A firefighting robot's aluminium feed pipe, 75 mm outside, lies level above a steel deck, with its axis 48 mm over the deck's top face. This part is the pipe's rear support, permanently joined to it, and must come off the deck with it. The deck has four 6.6 mm holes on a 49 mm square centred under the pipe, reached only from below, and 6 mm of steel to pass. Recoil and a hand on the hose coupling press down with up to 2.4 kN together; a sideways jet adds up to 90 N m of roll. The painted pipe also needs a point for a bonding lead on its right side. It stands outdoors in spray, and 50 a year are wanted.

I mill a block of 6061, which welds to the pipe. It is 62 mm along the pipe, 82 mm across and 18 mm high. A 37.5 mm radius hollow fits the pipe and leaves 10.5 mm of metal under it.

The deck is open only from below, so the block has four blind M6 threads, 9 mm deep. At 24.5 mm from the centre line the hollow has already run out, and the metal round the threads is at least 17 mm high. Roll loads each screw with about 90 / 0.049 / 2 = 0.9 kN, which an M6 holds with 6 mm of thread engaged. The downward load goes straight into the deck over the block's whole foot.

An M5 thread in the middle of the right face takes the bonding lead. It lies between the deck screws and doesn't meet them.

CAD program (CadQuery, mm):

```python
"""Saddle."""

import cadquery as cq

PITCH = {3: 0.5, 4: 0.7, 5: 0.8, 6: 1.0, 8: 1.25, 10: 1.5, 12: 1.5, 16: 1.5}  # M12 and M16 are fine threads
PLATE_T = 3
HULL_TOP = 284
LID_Z = HULL_TOP + 1
DECK = LID_Z + PLATE_T
FEED_Z = 336
FEED_D = 75
SADDLE = (62, 82, 18)
DECK_SCREWS = 49  # the square of four screws under the saddle


def square_of(a, b, centre=(0, 0)):
    return [(centre[0] + i * a / 2, centre[1] + j * b / 2) for i in (-1, 1) for j in (-1, 1)]


def drill(body, plane, places, d, depth):
    """Holes from each place down the plane's z axis."""
    return body.cut(cq.Workplane(plane).pushPoints(places).circle(d / 2).extrude(-depth))


def tap(body, plane, places, d, depth):
    """Blind tapped holes, drilled three pitches deeper than the thread."""
    body = drill(body, plane, places, d, depth)
    return drill(body, plane, places, d - PITCH[d], depth + 3 * PITCH[d])


saddle = cq.Workplane("XY").box(*SADDLE, centered=(True, True, False))
saddle = saddle.cut(
    cq.Workplane("YZ", origin=(0, 0, FEED_Z - DECK)).circle(FEED_D / 2).extrude(SADDLE[0] / 2, both=True)
)

underside = cq.Plane(origin=(0, 0, 0), xDir=(1, 0, 0), normal=(0, 0, -1))
saddle = tap(saddle, underside, square_of(DECK_SCREWS, DECK_SCREWS), 6, 9)

side = cq.Plane(origin=(0, -SADDLE[1] / 2, SADDLE[2] / 2), xDir=(1, 0, 0), normal=(0, -1, 0))
saddle = tap(saddle, side, [(0, 0)], 5, 9)  # the bonding screw

result = saddle
```
